All earth wires of a transformer cabinet come together on its sheet-steel floor, just inside the front. Three M8 studs rise through the floor, 28 apart in a row; call the left one 0. They take ring lugs up to 17 wide, on 35 mm² cables. Two set-screw lugs, 18 wide with one M8 hole each, must find room to the left of the studs, but the floor has no holes there and none may be added. Power cables need the space beyond 80 to either side of 0. The floor is flat for 16 in front of the row and 33 behind it. A fault can send 6.2 kA through for 0.6 s. 300 a year.

One copper bar joins all five wires and the floor. Flat stock, 25 x 8, is sawn to 138, so it ends 69 either side of the left stud and keeps out of the power cables' space.

Five holes of 9 mm sit at one pitch of 28, which leaves about 10 between lugs. Those at 0, 28 and 56 go over the studs, whose nuts press the bar on the floor. Those at -28 and -56 carry the set-screw lugs. As the floor is whole there, their screws come up from below, with heads sunk in 90° countersinks 18.5 across. These go 4.75 deep and leave 3.25 of straight hole; a thinner bar would have little left.

The weakest section, through a countersink, is still about 105 mm², three times that of the cable. Tin keeps the contacts sound against plated lugs and bare steel.

The part in FreeCAD (millimetres):

```python
"""Earth bar. Three studs press it on the bare floor."""

import FreeCAD as App
import Part
from FreeCAD import Vector

CLEAR = {4: 4.5, 6: 6.6, 8: 9, 10: 11, 12: 13.5}
COUNTERSINK = 18.5
EARTH_BAR = (138, 25, 8)
EARTH_PITCH = 28
EARTH_LUGS = ("supply", "load")
EARTH_STUDS = ("star", "frame", "electrode")
EARTH_XS = {name: (k - 2) * EARTH_PITCH for k, name in enumerate(EARTH_LUGS + EARTH_STUDS)}  # from the bar's middle

length, width, thickness = EARTH_BAR
bar = Part.makeBox(length, width, thickness, Vector(-length / 2, -width / 2, -thickness))
for name in EARTH_STUDS + EARTH_LUGS:
    bar = bar.cut(Part.makeCylinder(CLEAR[8] / 2, thickness + 2, Vector(EARTH_XS[name], 0, -thickness - 1)))
for name in EARTH_LUGS:
    # 90 degree countersink, open at the underside
    bar = bar.cut(Part.makeCone(COUNTERSINK / 2, 0, COUNTERSINK / 2, Vector(EARTH_XS[name], 0, -thickness)))

result = bar
Part.show(result)
```
